A drone's camera sits in a 62 mm ball low at the nose. This part carries the ball and keeps it off the ground in a rough landing.

Datum: ground level, craft centreline, x aft; mm.
- Ball centre at (-178, 0), height 38. It tilts up to 40° about a crosswise axis, on a 7.8 journal.
- The support enters the ball through a slot 10 wide at its back. A 2 mm camera lead shares the slot.
- A spring inside the ball presses on the support with 25 N to hold the angle.
- Mounting face: the underside of a frame plate at height 49, starting at x -105, with M3 threads at (-98, ±14).
- The nose shell's walls stand about 32 either side of the centreline, and ribs inside them reach in to about 27.
- Knocks from stones and hard landings, -10 to 40 °C.
- 1,000 a year.

Knocks in the cold call for a tough, stiff plastic, so this is glass-filled nylon, PA6-GF30. A flat tongue, 3 mm thick, screws under the frame plate. From it run three upright webs: two bows at the sides and an arm in the middle.

The bows reach forward to a cross bar at ground level, which clears the ball by about 2 mm and shields it from below. They are up to 4.4 mm thick and stand within 26.8 mm of the centreline, inside the nose shell's ribs.

The middle arm ends in a 13 mm eye. It is about 4.2 mm thick there, which leaves room for the lead in the 10 mm slot. The eye's 8.2 mm bore is drilled afterwards in a jig, because it lies across the draw. Everything else draws one way, so a two-plate mould is enough.

Glass-filled nylon cracks from sharp inner corners when knocked. Where the webs meet the tongue, and the bows the cross bar, the corners therefore have a 1 mm radius.

One thing must change before the mould is cut. The windows, the screw holes and the bows' back ends, all 3 mm deep, are drawn without draft and need 1°.

The model, in build123d:

```python
"""Chin guard. Two bows and a cross bar under the camera pod, and the arm that carries it, on a tongue that two screws with large washers hold under the bottom plate."""

import math
from build123d import *

M3_CLEAR = 3.2
BOTTOM_Z = 49
PLATE_NOSE_X = -105
WINDOW_R = 3
DRAFT = 1
RIB_DRAFT = 0.5
LEG_X = -127
CHIN_Z = 32
POD_X = -178
POD_Z = 38
POD_R = 31
EYE_BORE = 8.2
EYE_D = 13
CHIN_TIP_X, CHIN_BAR_H, CHIN_HALF, CHIN_BAR_W, CHIN_BAR_T, CHIN_ROOT_X = -190, 7, 26.8, 4.4, 3.2, -137
CHIN_BACK_X, CHIN_TONGUE_T, CHIN_WINDOWS = -92, 3, ((-118, 12.5, 20, 13),)
CHIN_SCREW = (-98, 14)
CHIN_CORNER_R = 1  # glass-filled nylon cracks from sharp inner corners
SIDES = (-1, 1)


def tan(degrees):
    return math.tan(math.radians(degrees))


def both(*points):
    """Each point on the left and on the right."""
    return [(x, side * y) for x, y in points for side in SIDES]


POD_PLACES = [Pos(POD_X, 0, POD_Z) * Rot(-90 * side, 0, 0) for side in SIDES]


def outline(corners, plane=Plane.XY):
    """A polygon through (x, y) or (x, y, corner radius)."""
    turning = sum(a[0] * b[1] - b[0] * a[1] for a, b in zip(corners, [*corners[1:], corners[0]]))
    with BuildSketch() as sketch:
        Polygon(*[c[:2] for c in (corners if turning > 0 else corners[::-1])], align=None)
        for x, y, *radius in corners:
            if radius:
                fillet(sketch.vertices().sort_by_distance((x, y, 0))[0], radius[0])
    return plane * sketch.sketch


def mirrored(half):
    """The corners of an outline that is symmetric about y = 0."""
    return [*half, *[(x, -y, *r) for x, y, *r in reversed(half) if y]]


def windows(table, *ears):
    """table: x, y, length and width, on both sides unless y is 0; ears is not used here."""
    with BuildSketch() as sketch:
        for x, y, length, width in table:
            with Locations(*(both((x, y)) if y else [(x, 0)])):
                RectangleRounded(length, width, WINDOW_R)
        for corners, (start, end, width) in ears:
            with Locations(*[c.at((start + end) / 2, 0, 0) for c in corners]):
                RectangleRounded(end - start, width, WINDOW_R)
    return sketch.sketch


def chin_bow():
    tongue = BOTTOM_Z - CHIN_TONGUE_T
    with BuildSketch(Plane.XZ) as bow:
        with BuildLine():
            Polyline((CHIN_ROOT_X, CHIN_Z), (CHIN_ROOT_X + 2, BOTTOM_Z), (PLATE_NOSE_X, BOTTOM_Z), (PLATE_NOSE_X, tongue), (LEG_X, CHIN_Z))
            TangentArc((CHIN_TIP_X + 0.5, 0), (LEG_X, CHIN_Z), tangent=(1, 0))
            Line((CHIN_TIP_X + 0.5, 0), (CHIN_TIP_X, CHIN_BAR_H))
            TangentArc((CHIN_TIP_X, CHIN_BAR_H), (CHIN_ROOT_X, CHIN_Z), tangent=(1, -0.1))
        make_face()
    return bow.sketch


def chin_arm():  # carries the pod, and its two edges are the tilt's stops
    r, knee = EYE_D / 2, POD_X + POD_R + 2
    with BuildSketch(Plane.XZ) as side:
        add(outline([(POD_X, POD_Z - r), (knee + 8, POD_Z - r, 20), (CHIN_BACK_X - 2, BOTTOM_Z - CHIN_TONGUE_T), (CHIN_BACK_X - 2, BOTTOM_Z), (CHIN_ROOT_X + 2, BOTTOM_Z), (knee, POD_Z + r, 4), (POD_X, POD_Z + r)]))
        with Locations((POD_X, POD_Z)):
            Circle(r)
    return side.sketch


def chin_moulding():
    def root(y, side, way, x, level, lean, z):
        """Rounds the inner corners on one side of the web at y, where it meets the tongue (way 1) or the cross bar (way -1).
        The upright face of that tongue or bar passes x at the given level, and leans by its draft; z is the height of its flat face."""
        def flank(height):
            return y + side * (CHIN_BAR_W / 2 - (BOTTOM_Z - height) * tan(RIB_DRAFT))

        def corner(sunk, out):  # sunk a little in both walls, so that they fuse
            r, far = CHIN_CORNER_R, 2 * CHIN_HALF
            return [(-2 * r, -out / 2), (-2 * r, -sunk), (sunk, -sunk, r), (sunk, out), (far, out), (far, -out / 2)]

        edge = Plane((x, flank(level), level), x_dir=(1, 0, -lean), z_dir=(lean, side * tan(RIB_DRAFT), 1))
        with BuildPart() as piece:
            extrude(outline([(way * a, side * b, *r) for a, b, *r in corner(0.01, 2.5)], edge.offset(-10)), 20)
            extrude(outline([(flank(z) + side * b, z + way * a, *r) for a, b, *r in corner(0.04, 2)], Plane.YZ), 2 * POD_X, mode=Mode.INTERSECT)
        return piece.part

    def web(side, y, roots):
        """A side view, made as thick as a bar; it thins downward by the draft, and spreads at its roots."""
        top, bottom = CHIN_BAR_W / 2, CHIN_BAR_W / 2 - (BOTTOM_Z + 1) * tan(RIB_DRAFT)
        with BuildPart() as section:
            extrude(outline([(y - top, BOTTOM_Z), (y - bottom, -1), (y + bottom, -1), (y + top, BOTTOM_Z)], Plane.YZ), 2 * POD_X)
            add(roots)
        with BuildPart() as piece:
            extrude(side, 2 * CHIN_HALF, both=True)
            add(section.part, mode=Mode.INTERSECT)
        return piece.part

    bow_y, (x, y) = CHIN_HALF - CHIN_BAR_W / 2, CHIN_SCREW
    tongue = (1, CHIN_ROOT_X + 2, BOTTOM_Z, -tan(DRAFT), BOTTOM_Z - CHIN_TONGUE_T)
    bar = (-1, CHIN_TIP_X + CHIN_BAR_T, 0, 0.3 / (CHIN_BAR_H - 1), CHIN_BAR_H - 1)
    webs = [web(chin_arm(), 0, [root(0, side, *tongue) for side in SIDES])]
    webs += [web(chin_bow(), side * bow_y, [root(side * bow_y, -side, *end) for end in (tongue, bar)]) for side in SIDES]
    bow_end = PLATE_NOSE_X - 0.02  # the tongue's edge is rounded into the bows' back ends
    with BuildPart() as guard:
        extrude(outline(mirrored([(CHIN_ROOT_X + 2, bow_y), (bow_end, CHIN_HALF - 0.5), (bow_end, bow_y, CHIN_CORNER_R), (x - 4, bow_y, 3), (CHIN_BACK_X, y + 4, 4)]), Plane.XY.offset(BOTTOM_Z)), -CHIN_TONGUE_T, taper=DRAFT)
        extrude(windows(CHIN_WINDOWS), BOTTOM_Z, mode=Mode.SUBTRACT)
        add(webs)
        extrude(outline([(CHIN_TIP_X + 0.5, 0), (CHIN_TIP_X + CHIN_BAR_T, 0), (CHIN_TIP_X + CHIN_BAR_T + 0.3, CHIN_BAR_H - 1), (CHIN_TIP_X + 0.5 / CHIN_BAR_H, CHIN_BAR_H - 1)], Plane.XZ), bow_y, both=True)
        with Locations(*both(CHIN_SCREW)):
            Hole((M3_CLEAR + 0.2) / 2)
    return guard.part


with BuildPart() as guard:
    add(chin_moulding())
    with Locations(*POD_PLACES):
        Hole(EYE_BORE / 2, CHIN_BAR_W)

result = guard.part
```
